This is the revolving handle by which an operator cranks a machine-shop handwheel, up to about one turn a second, pushing with as much as 60 N. It turns on a fixed pin, 9.88 mm across and 30 mm long, that rises from a shoulder 16 mm in diameter. The pin has a groove 1 mm wide and 8.2 mm across at its root, with its middle 10.3 mm above the shoulder. A round-wire snap ring lies in that groove; the wire is 0.8 mm and the ring measures 10.8 mm outside when free. The ring must keep the handle on, and the handle must go on by a straight push. At one point of each turn a flat machine table passes 13 mm from the pin's axis. Hands are oily, coolant splashes, and output is 1,500 a year.

The handle must fill the hand yet stay within 13 mm of its axis. Its belly is 24.6 mm across, which clears the machine table by 0.7 mm. From there it narrows to a waist of 13.8 mm for thumb and forefinger, and flares to 16 mm to match the shoulder. It is 83 mm long with a rounded end.

The 0.7 mm clears the metal but not the hand. Fingers closed round the handle would be crushed against the machine table; they need about 25 mm, and even the bare pin leaves only 8 mm. So the whole handwheel must overhang the table's edge. It is 17 mm thick and the pin's shoulder stands 15.5 mm off its face, so the handle then begins 17 + 15.5 + 0.3 = 32.8 mm beyond the edge. The lead engineer is asked to put this rule in the product's instructions, and to forbid cranking by the handle where the table is too wide for it. The handwheel's designer is asked to engrave the rule on the wheel's face in letters 4 mm high, where the operator sees it before taking hold. Neither protects an operator who ignores it.

It is turned from free-cutting steel, polished and chrome-plated, so it stays smooth and free of rust under coolant. It turns on the pin and stays still in the hand.

The 10 mm bore runs on the pin with 0.12 mm play and is 32 mm deep, so the pin never bottoms. A cone at the mouth, from 12 to 10 mm over 2.5 mm, closes the snap ring as the handle is pushed on. The ring then springs into a groove 10.8 mm across, 10 mm from the end. This holds the handle 0.3 mm off the shoulder and leaves about 1.5 mm of wall at the groove.

The model, in build123d:

```python
"""Grip. Its open end lies on z = 0, 0.3 above the pin's shoulder, and the handle points up."""

from math import radians, tan
from build123d import *

PIN_D = 10
PIN_L = 30
RING_Z = 10
RING_WIRE = 0.8
LEAD_IN = (1, 2.5)
# The belly clears the machine table, but fingers don't: the handwheel must overhang the table's edge
GRIP = [(8, 0), (6.9, 13), (7.2, 19), (12.3, 45), (2, 82), (0, 83)]


def chamfered(points):
    """The corners of an outline; a third number chamfers that corner."""
    out = []
    for k, point in enumerate(points):
        here = Vector(*point[:2])
        if len(point) == 2:
            out.append(point)
        else:
            out += [tuple(here + (Vector(*points[j][:2]) - here).normalized() * point[2])[:2] for j in (k - 1, (k + 1) % len(points))]
    return out


def section(points, plane=Plane.XZ):
    """A closed outline on a plane; on XZ it is the (radius, z) section of a turned piece."""
    return plane * Face(Wire.make_polygon(chamfered(points)))


def drilled(d, depth, thread=0, thread_depth=0, point=140):
    """Cuts a hole with its drill point down from the current places; a thread is drawn at its major diameter."""
    with BuildPart(mode=Mode.PRIVATE) as hole:
        mouth = [(thread / 2, 1), (thread / 2, -thread_depth), (d / 2, -thread_depth)] if thread else [(d / 2, 1)]
        revolve(section([(0, 1), *mouth, (d / 2, -depth), (0, -depth - d / 2 / tan(radians(point / 2)))]), Axis.Z)
    add(hole.part, mode=Mode.SUBTRACT)


DOWN = Rot(180, 0, 0)

with BuildPart() as grip:
    with BuildSketch(Plane.XZ):
        with BuildLine():
            ThreePointArc(*GRIP[:3])
            ThreePointArc(*GRIP[2:5])
            TangentArc(GRIP[5], GRIP[4], tangent=(1, 0))
            Polyline(GRIP[5], (0, 0), GRIP[0])
        make_face()
    revolve(axis=Axis.Z)
    # Bore, lead-in and groove for the snap ring
    with Locations(DOWN):
        drilled(PIN_D, PIN_L + 2)
    Cone(PIN_D / 2 + LEAD_IN[0], PIN_D / 2, LEAD_IN[1], align=(Align.CENTER, Align.CENTER, Align.MIN), mode=Mode.SUBTRACT)
    with Locations((0, 0, RING_Z)):
        Cylinder((PIN_D + RING_WIRE) / 2, 1, mode=Mode.SUBTRACT)

result = grip.part
```
